In each arm of a toy quadcopter an 8 mm motor, 16 mm long and 4 g, lies in two saddles, and something must keep it seated through hard landings. The gear meets the motor's pinion ahead of both saddles, so it pushes the motor up into the front one and levers its back down out of the rear one; this part pushes up from below. Measured from the motor's front face, the saddles are centred at 0.7 and 11.9 mm. The arm's flat cover lies 1.7 mm under the can at its lowest line. Cooling slots in that cover start 3.15 mm to each side of the centreline and must stay open. The motor gets warm, and moulding tolerances change the gap. With four arms on each of 300,000 craft, that makes 1,200,000 a year.

A soft pad takes up the scatter in the gap, which a moulded rib would not. Foam with adhesive on one face is die cut from sheet, and it stays on the cover while the arm is closed.

It is 2.5 mm thick in a 1.7 mm gap, so it is squeezed by 0.8 mm, about a third. Some pressure remains if the gap comes out wide.

The length of 14 mm reaches under both saddles, so the motor is not tipped out of either. The width of 6 mm stops 0.15 mm short of the cooling slots on each side. A wider pad would add no grip: the round can leaves the foam about 2.4 mm from the centreline. Corners of 1 mm radius suit the cutting die.

The part in FreeCAD (millimetres):

```python
"""Motor pad. The origin is the middle of its glued face, 7.5 mm behind the motor's front face; x points to the motor's front and z from the cover up to the motor."""

import FreeCAD as App
import Part
from FreeCAD import Vector

MOTOR_PAD = (14, 6, 2.5)
FOAM_R = 1

length, width, height = MOTOR_PAD
pad = Part.makeBox(length, width, height, Vector(-length / 2, -width / 2, 0))
corners = [e for e in pad.Edges if e.BoundBox.ZLength > height / 2]
pad = pad.makeFillet(FOAM_R, corners)

result = pad
Part.show(result)
```
